Neighbouring battery cells have to be joined in series, plus to minus, by a conductor for 50 A continuous. Take the point midway between the two poles as zero. The poles are aluminium, 16 mm across, at x = ±17 mm, and both tops should be level. They have no thread, and whoever makes the joint from above must be able to see where each pole is. Cells swell and shrink as they charge and age, so the distance between the poles changes a little, and the joints must not take that strain. A plastic carrier under the link leaves a shallow bed of 58 x 26 mm. A thin sense lead is welded on top, near one long edge. The place is closed, from -10 to +50 °C. A tower needs 70, which makes 1.4 million a year.

The poles have no thread, so the link is laser welded on. Aluminium welds best to aluminium, hence 1350, a nearly pure grade that conducts well. At 1.4 million a year it is blanked and pierced, and its hump is formed on a multi-slide.

The strip is 56 x 24 mm and 1.52 mm thick. It covers each 16 mm pole with 3 mm to spare at the end and 4 mm at the sides, and has 1 mm of play in the bed. Its full section of 36 mm² carries 50 A at 1.4 A/mm². Even across a sight hole, 20 x 1.52 mm leaves 1.6 A/mm².

A hump in the middle rises 3 mm. It opens or closes as the poles move, where a flat strip would pull straight on the welds. Its crest is flat, which gives the sense lead a place.

A 4 mm hole over the middle of each pole shows the welder where it lies.

The model, in CadQuery:

```python
"""Cell link."""

import cadquery as cq

THICK = 1.52
CELL_T = 32
SPACER_GAP = 2
CELL_PITCH = CELL_T + SPACER_GAP
LINK_W, LINK_END, LINK_HUMP, HUMP_FOOT_X, HUMP_TOP_X, SIGHT_HOLE = 24, 11, 3, 7, 3, 4

span = CELL_PITCH

end, low, high = span / 2 + LINK_END, THICK / 2, THICK / 2 + LINK_HUMP
bend_radius = 1.5 * THICK  # on the middle line

# Corners of the sheet's two skins sit this far to either side of the middle line's corners
rise, run = LINK_HUMP, HUMP_FOOT_X - HUMP_TOP_X
shift = THICK / 2 * ((rise**2 + run**2) ** 0.5 - run) / rise

# Bent sheet with sharp corners
link = (
    cq.Workplane("XZ")
    .polyline([
        (-end, 0),
        (-HUMP_FOOT_X + shift, 0),
        (-HUMP_TOP_X + shift, LINK_HUMP),
        (HUMP_TOP_X - shift, LINK_HUMP),
        (HUMP_FOOT_X - shift, 0),
        (end, 0),
        (end, THICK),
        (HUMP_FOOT_X + shift, THICK),
        (HUMP_TOP_X + shift, LINK_HUMP + THICK),
        (-HUMP_TOP_X - shift, LINK_HUMP + THICK),
        (-HUMP_FOOT_X - shift, THICK),
        (-end, THICK),
    ])
    .close()
    .extrude(LINK_W / 2, both=True)
)

# Inside of the bends
link = (
    link.edges("|Y")
    .edges(cq.selectors.BoxSelector((-span / 2, -1, low), (span / 2, 1, high)))
    .fillet(bend_radius - THICK / 2)
)

# Outside of the bends
link = (
    link.edges("|Y")
    .edges("<Z or >Z")
    .filter(lambda e: abs(e.Center().x) < span / 2)
    .fillet(bend_radius + THICK / 2)
)

sight_holes = (
    cq.Workplane("XY", origin=(0, 0, -THICK))
    .pushPoints([(-span / 2, 0), (span / 2, 0)])
    .circle(SIGHT_HOLE / 2)
    .extrude(3 * THICK)
)

result = link.cut(sight_holes)
```
